Fixed lower tube of a short camera mast on a sewer rover. Heights run from its lower end.

- Foot: a slit clamp with a 36.1 mm bore grips it from 0 to 52 mm.
- An inner tube, 31.75 mm outside, slides in it over 90 mm and carries a 450 g camera.
- Its top is at 158 mm. A clamp ring with a 36.1 mm bore sits over the last 29 mm, closed by hand.
- Closing that ring must lock the inner tube; opening it must free it.
- An M4 screw in the ring, at 137 mm, must reach a slot in the inner tube to keep it from turning.
- Load: 50 N sideways at the camera, up to 270 mm above the foot's top.
- Wet and gritty. Two a year.

Drawn tube of 36 x 2 mm fits the clamps as it comes and leaves a 32 mm bore, 0.25 mm over the inner tube. It is sawn to 158 mm, so no turning is needed.

A closed tube would not shrink under the ring. Four slits, 3 mm wide and 50 deep, split the top into fingers, which the ring presses onto the inner tube like a collet. They run 21 mm below the ring, which leaves the fingers free length to bend.

The M4 screw passes through a 4.3 mm hole midway between two slits, so it does not weaken a finger's edge. The full section has ample strength: 50 N × 270 mm = 13.5 N m over 1,720 mm³ is 8 MPa at the foot. The material is 6061-T6, hard anodised because the inner tube slides in grit. The slit end's stiffness and grip against a push need a test.

The model, in build123d:

```python
"""Mast tube. Its top is slit into four fingers, which the collar closes like a collet."""

from build123d import *

UP = (Align.CENTER, Align.CENTER, Align.MIN)
DECK_Z = 415
YOKE_T = 4
MAST_D = 36
MAST_WALL = 2
MAST_L = 158
MAST_SLIT_L = 50
MAST_SLITS = 4
MAST_Z = DECK_Z + YOKE_T
SLIT_W = 3
COLLAR_STEP = 29
GUIDE_Z = 8
GUIDE_SLOT = 4.3
COLLAR_Z = MAST_Z + MAST_L - COLLAR_STEP


def outline(points, plane=Plane.XY):
    """A polygon on a plane; a third number rounds that corner."""
    with BuildSketch(plane) as shape:
        Polygon(*[p[:2] for p in points], align=None)
        for x, y, radius in (p for p in points if len(p) == 3):
            fillet(shape.vertices().sort_by_distance((x, y, 0))[0], radius)
    return shape.sketch


def turned(*points):
    """Half section (radius, z) of a round piece."""
    return outline(points, Plane.XZ)


def ring(bore, outside, length, z=0):
    with BuildPart() as piece:
        revolve(turned((bore / 2, z), (outside / 2, z), (outside / 2, z + length), (bore / 2, z + length)), Axis.Z)
    return piece.part


def along_x(x=0, y=0, z=0):
    """A plane whose normal is +x."""
    return Plane((x, y, z), x_dir=(0, 1, 0), z_dir=(1, 0, 0))


GUIDE_TURN = 180 / MAST_SLITS  # the guide screw passes between two slits

with BuildPart() as tube:
    add(ring(MAST_D - 2 * MAST_WALL, MAST_D, MAST_L))
    with PolarLocations(0, 1, GUIDE_TURN), Locations(along_x(0, 0, COLLAR_Z + GUIDE_Z - MAST_Z)):
        Cylinder(GUIDE_SLOT / 2, MAST_D, align=UP, mode=Mode.SUBTRACT)
    with BuildSketch(*[along_x(0, 0, MAST_L).rotated((0, 0, k * 360 / MAST_SLITS)) for k in range(MAST_SLITS)]):
        SlotOverall(2 * MAST_SLIT_L, SLIT_W, rotation=90)
    extrude(amount=MAST_D, mode=Mode.SUBTRACT)

result = tube.part
```
